- Left half of a 0.84 m biped's trunk shell; two a year.
- Datum: midway between the hip centres; x left, y back, z up, in mm.
- Right half: meets it near x = 0. Its two locating pegs, 4 mm thick, stand 192 apart, and that distance may be 0.6 off.
- Pelvis, below: four M4 on radius 51.5 about the hip axis (x 81, top leaning in 20°), at ±28° and ±85° from outward, on a face 89 up that axis. A 92 mm motor enters there.
- Deck, z 320: M4 at (50, -36), (57, 14).
- Shoulder block, x 64: M3 at y -40, z 286 and 308.
- Battery cage, y 42: M4 at x 51, z 146 and 257.
- Boards, y 28: M3 at (x, z) 60, 151; 60, 222; 39, 272; 49, 234.
- Computer mounts, y -5: M4 at x 73.5, z 172 and 238.
- Back wall: battery socket (x 28, z 295), reset button (48, 300), arm wires (74, 256).
- Removable front cover.
- Load: 34 N m from the hip motor; falls.

The shell must hold many fixings at odd angles, and only two are made a year. Printing in PA12 gives bosses, slanted seats and curved skin in one piece without a tool.

The skin is 4 mm thick. Round the front opening it becomes an 8 mm frame, deep enough for the cover's threaded inserts. Brass inserts take most of the screws. The four pelvis screws all stand outward of the hip axis, and their middle is 25 mm off it. If they carry the hip motor's 34 N m alone, the two at ±85° take the most, 34 x 0.0552 / 0.00811 = 231 N each: 0.0552 m is their distance from that middle, and 0.00811 m2 the sum of the four distances squared.

The joint with the right half must close although the pegs may be 0.6 mm off. The lower peg has a round 4.3 mm hole and sets the height. The upper peg's hole is a slot 1 mm longer. The groove for the tongue and five of the six screw holes are lengthened the same way, while their width keeps the seam aligned.

Where the arm's wires leave, the wall is thinned to 1.5 mm for a rubber grommet.

The part in FreeCAD (millimetres):

```python
"""Torso shell left."""

import math

import FreeCAD as App
import Part
from FreeCAD import Vector

HIP_X, HIP_CANT = 81, 20  # the hip yaw axes lean in at the top
SHOULDER = (140, -15, 323)
SHOULDER_CANT = 30
CLEAR = {3: 3.4}  # clearance holes
SINK = {3: 6.2}  # counterbores
INSERT = {3: 5, 4: 8}  # lengths of the heat-set inserts; their holes are d + 1
PRINT_PLAY = 0.3
UNIT_D = 92
UNIT_LENGTH = 44
SERVO_W, SERVO_D, SERVO_TOP, SERVO_TAIL = 33.5, 44, 13.75, 44.75
HORN_FACE = 24.5
YAW_FACE = 66
WALL = 4
FRAME_T = 8
FRAME_W = 13
WAIST_Z, LEDGE_Z, TOP_Z, NOTCH_X = 134, 275, 320, 64
PANEL_HALF, PANEL_Y, TAPER, CHEST_LEAN = 54, -91, 0.18, 0.07  # at the waist; growth for each mm of height
FLANK, FRONT_R, BACK_Y, BACK_R = 33, 20, 42, 25
BELLY_R, BELLY_Z, BELLY_SLOPE = 125, 121, 0.92
SEAM_Y = -72
SEAM_LEAN = 0.1
SHELL_STEP = (5.5, 105)  # behind cover and cage the joint between the halves steps aside, past the middle screws
LAP_SCREW_X = 12.5  # the right half reaches inside the left one, which is screwed down on its laps
BACK_LAP, BACK_LAP_SCREWS, LAP_TONGUE = (142, 312), (149, 184, 219, 254), (2, 3)  # the tongue's thickness and depth
FRONT_LAPS, FRONT_LAP_GRIP, LAP_PEG_D = (-14, 178), 4.5, 4  # behind the cover's seat, at these heights on it
LAP_SLIP = 1  # the lower peg sets the halves' height; the upper peg's hole, the groove and the far screws' holes are this much longer
RIM_R = 57
RIM_TOP = 89
RIM_FLOOR = 11
RIM_SCREW_R = 51.5
WAIST_BLEND = 50
COVER_SCREWS = [(83.5, 19), (89.5, 50), (93, 69), (99, 100), (34.5, 180), (39.5, -12), (89.5, 131), (54, 164.5), (54, 131)]
COVER_PEGS = [(86.5, 34.5), (96, 84.5)]
COVER_PEG_D = 3
COVER_PLAY = 0.8  # no two large prints shrink alike, so the cover has this much room at its screws and pegs and between the shoulder blocks
HORN_TO_ROLL, KEEL_WALL = 30.5, 3
BLOCK_SCREWS = [(-40, 286), (-40, 308)]
DECK_SCREWS = [(50, -36), (57, 14)]
CAGE_SCREWS = [(51, 146), (51, 257)]
BOARD_Y = 28
POWER_BOARD, POWER_Z, POWER_HOLES = (130, 98), 178, [(60, -27), (60, 44)]
BUS_Z = 253
BUS_HOLES = [(39, 19), (49, -19)]
TRAY_Y = -20
MOUNT = (15, 15)
MOUNT_STUD = 10
BOARD_ROOM = 1  # between the power board's edge and the rubber mounts, past which it is drawn out
TRAY_MOUNTS = [(POWER_BOARD[0] / 2 + BOARD_ROOM + MOUNT[0] / 2, z) for z in (172, 238)]
INLET_AT = (28, 295)
INLET_BODY = (28, 15, 14)
INLET_HOLES = [(-17, 0), (17, 0)]
RESET_AT, BUTTON_PLAY = (48, 300), 0.3
RESET_BARREL = 12
GROMMET_D = 18
GROMMET_WEB = 1.5
GROMMET_ROOM = 24
ARM_WAY = (74, 256)


def sin(degrees):
    return math.sin(math.radians(degrees))


def cos(degrees):
    return math.cos(math.radians(degrees))


def paired(spots):
    """The spots and their mirror images across x = 0."""
    return [*spots, *((-x, y) for x, y in reversed(spots) if x)]


def within(plane, origin=(0, 0, 0), x=(1, 0, 0), z=(0, 0, 1)):
    """A plane that is given in the coordinates of another."""
    x, z = Vector(*x), Vector(*z)
    return plane * App.Placement(Vector(*origin), App.Rotation(x, z.cross(x), z, "ZXY"))


def turned_over(plane, z=0.0):
    return within(plane, (0, 0, z), z=(0, 0, -1))


XY = App.Placement()
YZ = within(XY, x=(0, 1, 0), z=(1, 0, 0))
XZ = within(XY, z=(0, -1, 0))  # its z points forward
RIM_HOLES = [(RIM_SCREW_R * cos(a), RIM_SCREW_R * sin(a)) for a in (-85, -28, 28, 85)]
HIP = within(XY, (HIP_X, 0, 0), (cos(HIP_CANT), 0, sin(HIP_CANT)), (-sin(HIP_CANT), 0, cos(HIP_CANT)))
SEAM = within(XY, (0, SEAM_Y, WAIST_Z), (1, 0, 0), (0, -1, SEAM_LEAN))
ARM = within(XY, SHOULDER, (0, 1, 0), (cos(SHOULDER_CANT), 0, sin(SHOULDER_CANT)))
SHOULDER_SERVO = within(ARM, (0, 0, -HORN_TO_ROLL - HORN_FACE))
BACK = within(XY, (0, BACK_Y, 0), (1, 0, 0), (0, -1, 0))  # like XZ, its z points forward
INLET = within(BACK, (*INLET_AT, WALL), (0, 1, 0), (0, 0, -1))


def outline(corners, radius=0.0):
    """A closed wire through corners (x, y) or (x, y, radius)."""
    points = [Vector(c[0], c[1], 0) for c in corners]
    bends = []
    for i, here in enumerate(points):
        r = corners[i][2] if len(corners[i]) > 2 else radius
        back = (points[i - 1] - here).normalize()
        ahead = (points[(i + 1) % len(points)] - here).normalize()
        half = back.getAngle(ahead) / 2
        reach = r / math.tan(half)
        middle = here + (back + ahead).normalize() * (r / math.sin(half) - r)
        bends.append((here + back * reach, middle, here + ahead * reach))
    edges = []
    for (start, middle, end), following in zip(bends, bends[1:] + bends[:1]):
        if (end - start).Length > 1e-6:
            edges.append(Part.Arc(start, middle, end).toShape())
        edges.append(Part.LineSegment(end, following[0]).toShape())
    return Part.Wire(edges)


def raised(plane, wire, z0, z1):
    face = Part.Face(wire.translated(Vector(0, 0, min(z0, z1))))
    return face.extrude(Vector(0, 0, abs(z1 - z0))).transformed(plane.toMatrix())


def prism(plane, corners, z0, z1, radius=0.0):
    return raised(plane, outline(corners, radius), z0, z1)


def block(plane, xs, ys, zs, radius=0.0):
    return prism(plane, [(xs[0], ys[0]), (xs[1], ys[0]), (xs[1], ys[1]), (xs[0], ys[1])], *zs, radius)


def pads(plane, spots, size, z0, z1, radius=0.0):
    return [block(plane, (x - size[0] / 2, x + size[0] / 2), (y - size[1] / 2, y + size[1] / 2), (z0, z1), radius) for x, y in spots]


def bosses(plane, spots, d, z0, z1):
    return [Part.makeCylinder(d / 2, abs(z1 - z0), Vector(x, y, min(z0, z1))).transformed(plane.toMatrix()) for x, y in spots]


def slots(plane, spots, d, longer, z0, z1):
    """Holes that are drawn out along the plane's y."""
    r, h = d / 2, longer / 2
    solids = []
    for x, y in spots:
        a, b = Vector(x + r, y + h, 0), Vector(x - r, y + h, 0)
        c, e = Vector(x - r, y - h, 0), Vector(x + r, y - h, 0)
        wire = Part.Wire([
            Part.Arc(a, Vector(x, y + h + r, 0), b).toShape(),
            Part.LineSegment(b, c).toShape(),
            Part.Arc(c, Vector(x, y - h - r, 0), e).toShape(),
            Part.LineSegment(e, a).toShape(),
        ])
        solids.append(raised(plane, wire, z0, z1))
    return solids


def screw_holes(plane, spots, d, bottom, seat, top):
    return bosses(plane, spots, CLEAR[d], bottom, seat) + bosses(plane, spots, SINK[d], seat, top)


def insert_holes(plane, spots, d, z=0.0):
    return bosses(plane, spots, d + 1, z - INSERT[d] - 1.5, z + 1)


def grommet_seat(plane, spots, z, behind):
    """A wall whose outer face lies at z is thinned from behind to the grommet's groove."""
    return bosses(plane, spots, GROMMET_D, z - GROMMET_WEB, z + 1) + bosses(plane, spots, GROMMET_ROOM, behind, z - GROMMET_WEB)


def half_width(z):
    return PANEL_HALF + FLANK + TAPER * (z - WAIST_Z)


def chest_section(z, inset):
    x, y, side = half_width(z) - FLANK, PANEL_Y + CHEST_LEAN * (z - WAIST_Z) + inset, half_width(z) - inset
    half = [(x, y), (side, y + (side - x) / 4, FRONT_R - inset), (side, BACK_Y - inset, BACK_R - inset)]
    return outline(half + [(-c[0], *c[1:]) for c in reversed(half)]).translated(Vector(0, 0, z))


def under_hips(height):
    """All that lies under the two slanted faces that stand this high on the yaw axes."""
    middle = height / cos(HIP_CANT) - HIP_X * sin(HIP_CANT) / cos(HIP_CANT)
    edge = middle + 150 * sin(HIP_CANT) / cos(HIP_CANT)
    return [(0, middle), (150, edge), (150, 0), (-150, 0), (-150, edge)]


def hip_drum(inset):
    # x points inwards here, which keeps the cylinder's seam inside the chest
    drum = bosses(within(HIP, x=(-1, 0, 0)), [(0, 0)], 2 * (RIM_R - inset), RIM_TOP - 15, 172)[0]
    return drum.cut(prism(YZ, [(72 - 1.2 * inset, 89), (3 - 1.2 * inset, 195), (90, 195)], -150, 150))


def torso_skin(inset=0.0):
    """Chest and left hip in one solid; with an inset, the room inside."""
    low, shift = 50, inset * math.hypot(1, BELLY_SLOPE)
    front = PANEL_Y - 1 + BELLY_SLOPE * (BELLY_Z - low) + shift
    y = front + BELLY_R
    left, right = Vector(BELLY_R, y, low), Vector(-BELLY_R, y, low)
    belly = Part.Wire([
        Part.Arc(right, Vector(0, front, low), left).toShape(),
        *Part.makePolygon([left, left + Vector(0, 400, 0), right + Vector(0, 400, 0), right]).Edges,
    ])
    chest = Part.makeLoft([chest_section(low + 5, inset), chest_section(TOP_Z - inset, inset)], True, True)
    chest = chest.common(Part.Face(belly).extrude(Vector(0, -BELLY_SLOPE, 1) * 300))
    skin = chest.fuse(hip_drum(inset))
    skin = skin.cut(prism(XZ, under_hips(RIM_TOP + (RIM_FLOOR if inset else 0)), -150, 150))
    skin = skin.cut(block(XY, (NOTCH_X - inset, 150), (-120, 120), (LEDGE_Z - inset, TOP_Z + 5)))
    skin = skin.Solids[0]
    if not inset:
        creases = [(e, e.CenterOfMass) for e in skin.Edges]
        skin = skin.makeFillet(WAIST_BLEND, [e for e, p in creases if p.x > HIP_X - 1 and abs(p.z - WAIST_Z) < 20 and p.y > -50])
    return skin


def shoulder_keel(play, z0, z1):
    return block(SHOULDER_SERVO, (-SERVO_TOP - KEEL_WALL - play, SERVO_TAIL + KEEL_WALL + play), (-SERVO_W / 2 - KEEL_WALL - play, SERVO_W / 2 + KEEL_WALL + play), (z0, z1), 2)


def lap_spots(heights):
    return [(LAP_SCREW_X, height) for height in heights]


def torso_shell():
    opening = [(0, -8), (40, -3), (half_width(WAIST_Z) - FRAME_W, 5), (half_width(WAIST_Z + 122) - FRAME_W, 122), (44, 122), (44, 173)]
    board_spots = [(x, POWER_Z + y) for x, y in POWER_HOLES] + [(x, BUS_Z + y) for x, y in BUS_HOLES]
    tray_face = BACK_Y - TRAY_Y - MOUNT[1]

    room = torso_skin(WALL).cut(block(SEAM, (-150, 150), (-80, 220), (-FRAME_T, 60)))
    room = room.cut([
        *bosses(BACK, board_spots, 8, -5, BACK_Y - BOARD_Y),
        *bosses(BACK, TRAY_MOUNTS, 12, -5, tray_face),
        *bosses(BACK, CAGE_SCREWS, 11, -5, 11),
        *bosses(XY, DECK_SCREWS, 11, TOP_Z - 11, TOP_Z),
        *bosses(YZ, BLOCK_SCREWS, 9, NOTCH_X - 8, NOTCH_X),
    ])

    unit_way = Part.Face(Part.Wire([Part.makeCircle(UNIT_D / 2 + 1)]))
    unit_way = unit_way.transformed(within(HIP, (0, 0, YAW_FACE + UNIT_LENGTH + 1)).toMatrix())
    left_cuts = [
        *bosses(HIP, [(0, 0)], UNIT_D + 2, RIM_TOP - 1, RIM_TOP + RIM_FLOOR + 1),
        unit_way.extrude(Vector(0, 0, -25)),  # the pelvis comes in from straight below
        *insert_holes(turned_over(HIP, RIM_TOP), RIM_HOLES, 4),
        shoulder_keel(PRINT_PLAY / 2, -SERVO_D, 20),  # the servo's leads pass through this window
        *insert_holes(YZ, BLOCK_SCREWS, 3, NOTCH_X),
    ]

    shell = torso_skin().cut(block(SEAM, (-150, 150), (-80, 220), (0, 60)))
    shell = shell.cut(room)
    shell = shell.common(left_of_joint())
    for tool in left_cuts:
        shell = shell.cut(tool)
    return shell.cut([
        *bosses(BACK, [RESET_AT], RESET_BARREL + BUTTON_PLAY, -1, WALL + 1),
        prism(SEAM, paired(opening[1:]) + [opening[0]], -FRAME_T - 1, 1, 3),
        *insert_holes(SEAM, COVER_SCREWS, 3),
        *bosses(SEAM, COVER_PEGS, COVER_PEG_D + COVER_PLAY, -4, 1),
        *insert_holes(XY, DECK_SCREWS, 4, TOP_Z),
        *insert_holes(turned_over(BACK), [(x, -z) for x, z in CAGE_SCREWS], 4),
        *insert_holes(BACK, board_spots, 3, BACK_Y - BOARD_Y),
        *bosses(BACK, TRAY_MOUNTS, 5, tray_face - MOUNT_STUD - 1.5, tray_face + 1),
        *grommet_seat(turned_over(BACK), [(ARM_WAY[0], -ARM_WAY[1])], 0, -WALL - 1),
        block(XY, (-42, 42), (-36, 28), (TOP_Z - 6, TOP_Z + 1), 5),
        block(XY, (-10, 10), (-10, BACK_Y - WALL), (60, 95), 3),
        *pads(INLET, [(0, 0)], (INLET_BODY[0] + PRINT_PLAY, INLET_BODY[1] + PRINT_PLAY), -1, WALL + 1, 1),
        *bosses(INLET, INLET_HOLES, CLEAR[3], -1, WALL + 1),
        *pads(BACK, [(x, z) for x in (22, 29) for z in (165, 200)], (4, 28), -5, 5, 1.5),  # air inlets behind the battery
        *pads(XZ, [(0, 83)], (18, 3), 44, 65, 1.4),  # the slot in the belly
    ])


def left_of_joint():
    # The powder printer takes no piece that is over 200 across, so the shell is two halves, lapped, tongued, pegged and screwed together
    x, z = SHELL_STEP
    return prism(XZ, [(0, 40), (0, z), (x, z), (x, TOP_Z + 5), (150, TOP_Z + 5), (150, 40)], -120, 120)


def joint_keys(play, slip):
    """The groove down the back for the tongue, and the hole and the slot in front for the two pegs."""
    x, (thick, depth), ends = SHELL_STEP[0], LAP_TONGUE, (play + slip) / 2
    groove = block(BACK, (x - 1, x + depth + play), (BACK_LAP[0] - ends, BACK_LAP[1] + ends), (WALL - thick - play / 2, WALL + play))
    face = within(SEAM, (x, 0, -FRAME_T / 2), (0, 0, -1), (1, 0, 0))
    low_peg, high_peg = [(0, height) for height in FRONT_LAPS]
    return [
        groove,
        *slots(face, [high_peg], LAP_PEG_D + play, slip, -1, depth + play),
        *bosses(face, [low_peg], LAP_PEG_D + play, -1, depth + play),
    ]


(lower, upper), seat = lap_spots(FRONT_LAPS), FRONT_LAP_GRIP - FRAME_T
part = torso_shell().cut([
    *joint_keys(PRINT_PLAY, LAP_SLIP),
    *slots(BACK, lap_spots(BACK_LAP_SCREWS), CLEAR[3], LAP_SLIP, -1, WALL + 1),
    *screw_holes(SEAM, [lower], 3, -FRAME_T - 1, seat, 1),
    *slots(SEAM, [upper], CLEAR[3], LAP_SLIP, -FRAME_T - 1, seat),
    *slots(SEAM, [upper], SINK[3], LAP_SLIP, seat, 1),
])

result = part.removeSplitter()
Part.show(result)
```
